- Holds a folded drone arm during transport, on the frame's left rail.
- Datum: the folded arm's axis, at the middle of its rubber collar. The collar is 51 mm across and 24 mm long.
- Rail: flat face parallel to the arm within 1.5°, 63 mm inboard of the axis.
- Two M4 threads in the rail: one 20 mm along the arm from the datum, toward the motor, and 93 mm to one side of the axis, the other 28 mm along and 66 mm to that same side, measured in the rail's plane. Seen from outboard with the motor to the right, that side is below the axis.
- A tank screw in the same face, with a washer 15 mm across, must stay clear. Measured the same way, it lies 35 mm along and 100 mm to that side at the front arm, and 47 mm along and 71 mm to that side at the rear arm.
- The arm swings in from outboard. It is pushed in and pulled out by one hand at its motor, 570 mm from the hinge; the collar is 173 mm from the hinge. Aim for 30 to 70 N at the hand.
- No strap or loose part.
- Sun, chemicals, rough tracks; 2,000 a year.

One hand and no strap means a jaw that springs. Its mouth opens outboard and narrows to about 48 mm, so lips and rubber both give before the 51 mm collar drops into its seat. The force at the hand is to be tested.

Glass-filled nylon is stiff enough for the long bracket and still lets the lips flex. It is moulded along the arm's axis: the jaw is 24 mm wide, with pockets from both sides that leave ribs and a thin middle web instead of a thick lump that would sink.

The screws lie 20 and 28 mm along the arm, beyond the jaw's edge. A 3 mm flange therefore runs out to them, and a slanting rib braces it. A slide forms the face on the rail, which isn't quite parallel to the draw. The two 4.5 mm holes are drilled in a jig.

CAD program (CadQuery, mm):

```python
"""Left cradle."""

import math
import cadquery as cq

BOTH = (1, -1)
FRAME_Z, RAIL_SLOPE = 520, 12.5
RAIL_OUT = 163
CRADLE_SCREWS = [(17, -15), (20, 13)]  # along and across the rail
HINGE_AT, HINGE_PITCH, HINGE_LEAN, ARM_YAW, FOLD = (203, 225, 567), 9.8, 2.6, 39.3, 128
ARM_OFF = 19
COLLAR_D = 51
COLLAR_AT = 173
COVE = 1.2
RIB_COVE = 0.7


def at_angle(radius, angle, centre=(0, 0)):
    return centre[0] + radius * math.cos(math.radians(angle)), centre[1] + radius * math.sin(math.radians(angle))


def inset(points, by):
    """The polygon with every side moved inward."""
    sense = math.copysign(1, sum(a[0] * b[1] - b[0] * a[1] for a, b in zip(points, points[1:] + points[:1])))
    moved = []
    for a, b, c in zip(points[-1:] + points[:-1], points, points[1:] + points[:1]):
        m, n = (cq.Vector(p[1] - q[1], q[0] - p[0], 0).normalized() * sense for p, q in ((a, b), (b, c)))
        step = (m + n) * (by / (1 + m.dot(n)))
        moved.append((b[0] + step.x, b[1] + step.y))
    return moved


def drafted(points, x0, x1, draft):
    """A prism from x0 to x1 that narrows toward x1 by the draft angle."""
    far = inset(points, abs(x1 - x0) * math.tan(math.radians(draft)))
    ends = [cq.Wire.makePolygon([cq.Vector(x, y, z) for y, z in ring], close=True) for x, ring in ((x0, points), (x1, far))]
    return cq.Workplane(obj=cq.Solid.makeLoft(ends, True))


HINGE = (
    cq.Location(HINGE_AT)
    * cq.Location((0, 0, 0), (1, 0, 0), -HINGE_PITCH)
    * cq.Location((0, 0, 0), (0, 1, 0), -HINGE_LEAN)
    * cq.Location((0, 0, 0), (0, 0, 1), ARM_YAW)
)
CRADLE = HINGE * cq.Location((0, 0, 0), (0, 0, 1), -FOLD) * cq.Location((COLLAR_AT, ARM_OFF, 0))


def on_rail(s, n):
    """y and z of a place along and across the rail."""
    slope = math.radians(RAIL_SLOPE)
    return s * math.cos(slope) - n * math.sin(slope), FRAME_Z + s * math.sin(slope) + n * math.cos(slope)


def rail_face(frame, off=0):
    """The right rail's outer face, seen from that frame."""
    return cq.Plane(frame.inverse * cq.Plane.named("YZ", (RAIL_OUT + off, 0, 0)).location)


CRADLE_HALF, CRADLE_FLANGE, CRADLE_JAW, CRADLE_RIM, CRADLE_NIP = 12, 3, COLLAR_D / 2 + 0.1, 38, 0.5  # by estimate each lip presses with 70 to 120 N; the arm should snap in or out with 30 to 70 N at its motor, which is to be tested


def cradle_pockets():
    ring = [[at_angle(CRADLE_JAW + 2.6, a + 2.5), at_angle(CRADLE_RIM - 3, a + 2), at_angle(CRADLE_RIM - 3, a + 18), at_angle(CRADLE_JAW + 2.6, a + 17.5)] for a in range(90, 190, 20)]
    return ring + [[(1.5, 28.4), (14.5, 27.8), (14.2, 31), (1.5, 34.8)], [(-61, -29.4), (-35, -7.6), (-27.6, -6.6), (-25.4, -12.6), (-22, -19), (-61.8, -51.8)], [(-62, -56), (-20, -21), (-11, -27), (-62.7, -73.4)],
                   [(-62.8, -76.6), (-8, -28), (0, -28.5), (21, -28.6), (6.5, -37.8), (-53, -85), (-63.2, -85)]]


def make_right_cradle():
    """A ribbed jaw that holds a folded arm by its collar; x runs along that arm."""
    jaw, rim, throat = CRADLE_JAW, CRADLE_RIM, COLLAR_D / 2 - CRADLE_NIP
    body = [(-66, -30), (-40, -8), *[at_angle(rim, a) for a in (170, 150, 130, 110, 90)], (16, 33), (27, 28), (26, throat + 1.7), (10, throat), (0, 0), (10, -throat), (26, -throat - 1.7), (27, -29), (8, -40), (-52, -88), (-66, -88)]
    face, front = rail_face(CRADLE), rail_face(CRADLE, CRADLE_FLANGE)

    flange = (
        cq.Workplane("XZ", origin=(0, -50, 0))
        .polyline([(-CRADLE_HALF, -34), (38, -54), (23.5, -97), (-CRADLE_HALF, -97)])
        .close()
        .extrude(20)
        .cut(cq.Workplane(front).rect(2000, 2000).extrude(200))
    )
    gusset = (
        cq.Workplane("XY", origin=(0, 0, -100))
        .polyline([(0, -64), (34, -64), (34, -60), (CRADLE_HALF - 1, -24), (0, -24)])
        .close()
        .extrude(100)
        .intersect(drafted([(-64, -54), (-23, -20.3), (-23, -23.1), (-64, -57.2)], CRADLE_HALF - 1, 34, 0.6))
    )

    bore = cq.Solid.makeCone(jaw, jaw + 0.275, 2 * CRADLE_HALF + 2, cq.Vector(-CRADLE_HALF - 1, 0, 0), cq.Vector(1, 0, 0))
    cradle = drafted(body, -CRADLE_HALF, CRADLE_HALF, 0.6).cut(cq.Workplane(obj=bore))
    for pocket in cradle_pockets():
        for way in BOTH:
            room = drafted(pocket, way * (CRADLE_HALF + 0.5), way * 1.3, 1)
            cradle = cradle.cut(room.edges().filter(lambda e: abs(e.Center().x) < CRADLE_HALF).fillet(RIB_COVE))

    cradle = cradle.union(flange).union(gusset).cut(cq.Workplane(face).rect(2000, 2000).extrude(-200))

    # cove where the underside of the jaw meets the flange
    cradle = cradle.edges(cq.selectors.NearestToPointSelector((0, -64, -87.9))).fillet(COVE)

    screws = (
        cq.Workplane(rail_face(CRADLE, -1))
        .pushPoints([on_rail(*p) for p in CRADLE_SCREWS])
        .circle(4.5 / 2)
        .extrude(CRADLE_FLANGE + 1.1)
    )
    return cradle.cut(screws)


def make_left_cradle():
    return make_right_cradle().mirror("XY")


result = make_left_cradle()
```
